When the lantern hangs over a table, this piece throws its light down, and it must come off and go on by hand from above. It rests on a lip round the lantern's collar, 88 mm across and trimmed to 84 mm in line with the side tubes, with a brim 82 mm across standing up inside it; on that line the two tubes and their ears, 15 mm thick and 135 mm apart over all, pass up through the shade and should keep it from turning. The bail, hooked into the eyes in these ears and 127 mm across, stands upright while the shade is lifted off over it. The lantern may be 250 mm across at most, it is used in rain, and 100,000 are needed a year.

Sheet that is already bright and rustproof needs no paint, so the shade is pressed from 0.35 mm galvanised steel in one shallow draw.

The opening is an 83 mm circle joined with a slot of 137 by 16 mm. The circle fits round the brim with 0.5 mm to spare and leaves up to 2.5 mm bearing on the lip. The slot passes the ears with 1 mm at each end and 0.5 mm at each face, so the tubes hold the shade square without a fastener.

The shade is 226 mm across, which keeps 24 mm of the allowed width in hand. It runs flat from the collar, then falls in two slopes with a step between them, 28.6 mm in all. The slopes turn light down, and the step stiffens the thin sheet. The rim is rolled under into a closed curl 3 mm across, after the draw and the trim, which stiffens the edge. A flat lip 2 mm wide would leave its cut edge bare where the fingers lift the shade. In the curl the cut edge lies inside, behind a gap of 0.1 mm that opens under the shade, out of the rain.

The model, in OpenSCAD:

```openscad
// Shade.

$fn = 96;

T = 0.35;
THROUGH = 70;  // a cut that passes right through
BRIM_R = 41;
SHADE_R = 113;
SHADE_H = 28.6;
CURL = 3;
SHADE = [
    [BRIM_R + 0.5, 0, 0],
    [77, 0, 38],
    [93.5, -16.7, 1.5],
    [103, -17.2, 3],
    [108.8, -22, 15],
    [SHADE_R, -26.5, 1.4],
    [SHADE_R, -SHADE_H, 1.4],
    [SHADE_R - CURL, -SHADE_H, 1.4],
    [SHADE_R - CURL, -24, 1.2],
    [112.2, -26.3, 0]
];  // the rim is rolled under to a closed curl, with the cut edge inside
SHADE_SLOT = [137, 16];  // passes over bail and eyes
SAG = 0.01;  // largest facet error on the bends of the profile

function polar(radius, angle) = radius * [cos(angle), sin(angle)];

function way(a, b) = atan2(b[1] - a[1], b[0] - a[0]);

// The turn from one way to another, between -180 and 180 degrees.
function turn(before, after) =
    let (d = after - before) d - 360 * round(d / 360);

function reversed(rows) = [for (i = [len(rows) - 1 : -1 : 0]) rows[i]];

// The profile that runs parallel to the rows, so far to their right.
function shifted(rows, by) =
    let (
        last = len(rows) - 1,
        ways = [for (i = [0 : last - 1]) way(rows[i], rows[i + 1])]
    )
    [for (i = [0 : last])
        let (
            before = ways[max(i - 1, 0)],
            after = ways[min(i, last - 1)],
            half = turn(before, after) / 2,
            d = polar(by / cos(half), before + half - 90),
            r = rows[i][2]
        )
        [rows[i][0] + d[0], rows[i][1] + d[1], r == 0 ? 0 : r + by * sign(half)]
    ];

// Points of the arc that rounds the corner p between a and b.
function bend(a, p, b) =
    let (
        r = p[2],
        before = way(a, p),
        angle = turn(before, way(p, b)),
        side = sign(angle),
        setback = r * tan(abs(angle) / 2),
        centre = [p[0], p[1]] - polar(setback, before) + polar(r, before + 90 * side),
        steps = ceil(abs(angle) / (2 * acos(1 - SAG / r)))
    )
    [for (i = [0 : steps]) centre + polar(r, before - 90 * side + angle * i / steps)];

// Closed outline of straights and arcs through the rows.
module bent(rows) {
    n = len(rows);
    polygon([
        for (i = [0 : n - 1])
            each rows[i][2] == 0
                ? [[rows[i][0], rows[i][1]]]
                : bend(rows[i - 1], rows[i], rows[(i + 1) % n])
    ]);
}

module shell(rows, t = T) {
    rotate_extrude($fn = 240)
        bent(concat(rows, reversed(shifted(rows, t))));
}

module slot() {
    linear_extrude(height = 2 * THROUGH, center = true)
        hull()
            for (side = [-1, 1])
                translate([side * (SHADE_SLOT[0] - SHADE_SLOT[1]) / 2, 0])
                    circle(d = SHADE_SLOT[1]);
}

difference() {
    shell(SHADE);
    slot();
}
```
